The neck joins an ion pump's body to its inlet flange and carries the high-voltage port. Measure from the inlet axis and the upper face of the body's top plate.

- Top plate: 4.76 mm thick, with a 111.4 mm hole; it is 121.9 mm deep front to back.
- Inlet flange: a seat 114.1 mm across and 5 mm deep, its floor 59 mm up. The flange's own bore is 100 mm.
- Port tube: 19 mm across, entering from the right with its axis 30 mm up. Its 21.5 mm shoulder stops 57 mm from the inlet axis.
- Earth terminal: a 10 mm boss on the back, also 30 mm up.

Pumping elements that reach 49.4 mm from the axis are lowered through. The neck bears 1 bar from outside and, when blanked off, about 1 kN downward. It is baked at 450 °C and must hold 1e-11 mbar, with no trapped gaps toward the vacuum. Quantity: 500 a year.

Three parts have to be located on one tube and joined vacuum tight. The neck is turned from heavy 304L tube, and the port's 19.1 mm hole is then milled through one side.

It is 114 mm outside to enter the flange's seat, and 108 mm inside. The flange's 100 mm bore therefore stays the narrowest point, and a 4 mm ledge remains inside the joint for a weld run from within. Pressure asks little of the 3 mm wall: 0.1 MPa x 57/3 = 1.9 MPa.

At the bottom, a spigot 111 mm across and 2 mm long centres the neck in the plate's hole. A plain 114 mm tube would rest on a ring only 1.3 mm wide. The foot is therefore 120 mm across, which widens the ring to 4.3 mm and still fits on the plate. A 20 mm radius leads from foot to wall and ends 18 mm up, about 1 mm below the port tube's shoulder.

CAD program (FreeCAD, mm):

```python
"""Neck."""

import math
import FreeCAD as App
import Part
from FreeCAD import Vector

HEIGHT = 290
INLET_Z = 354
PORT_Z = 310
SEAT_PLAY = 0.1
CF100_T = 20
FOOT_H = 10
BODY_TOP = HEIGHT - FOOT_H
NECK_D, NECK_BORE, NECK_SEAT, NECK_SPIGOT_D, NECK_SPIGOT_L = 114, 108, 5, 111, 2
FLARE_D, FLARE_R, FLARE_LAND = 120, 20, 7.5
FLARE_H = FLARE_LAND + math.sqrt(FLARE_R**2 - (FLARE_R - (FLARE_D - NECK_D) / 2) ** 2)
NECK_H = INLET_Z - CF100_T + NECK_SEAT - BODY_TOP
STUB_D = 19

wall, bore, spigot, foot = NECK_D / 2, NECK_BORE / 2, NECK_SPIGOT_D / 2, FLARE_D / 2

outline = Part.makePolygon([
    Vector(wall, 0, FLARE_H),
    Vector(wall, 0, NECK_H),
    Vector(bore, 0, NECK_H),
    Vector(bore, 0, -NECK_SPIGOT_L),
    Vector(spigot, 0, -NECK_SPIGOT_L),
    Vector(spigot, 0, 0),
    Vector(foot, 0, 0),
    Vector(foot, 0, FLARE_LAND),
])

# Concave flare, tangent to the neck wall
half_angle = math.asin((FLARE_H - FLARE_LAND) / FLARE_R) / 2
flare_mid = Vector(
    wall + FLARE_R * (1 - math.cos(half_angle)),
    0,
    FLARE_H - FLARE_R * math.sin(half_angle),
)
flare = Part.Arc(Vector(foot, 0, FLARE_LAND), flare_mid, Vector(wall, 0, FLARE_H)).toShape()

profile = Part.Face(Part.Wire(outline.Edges + [flare]))
neck = profile.revolve(Vector(0, 0, 0), Vector(0, 0, 1), 360)

port = Part.makeCylinder(
    (STUB_D + SEAT_PLAY) / 2, foot, Vector(0, 0, PORT_Z - BODY_TOP), Vector(1, 0, 0)
)
neck = neck.cut(port)

result = neck
Part.show(result)
```
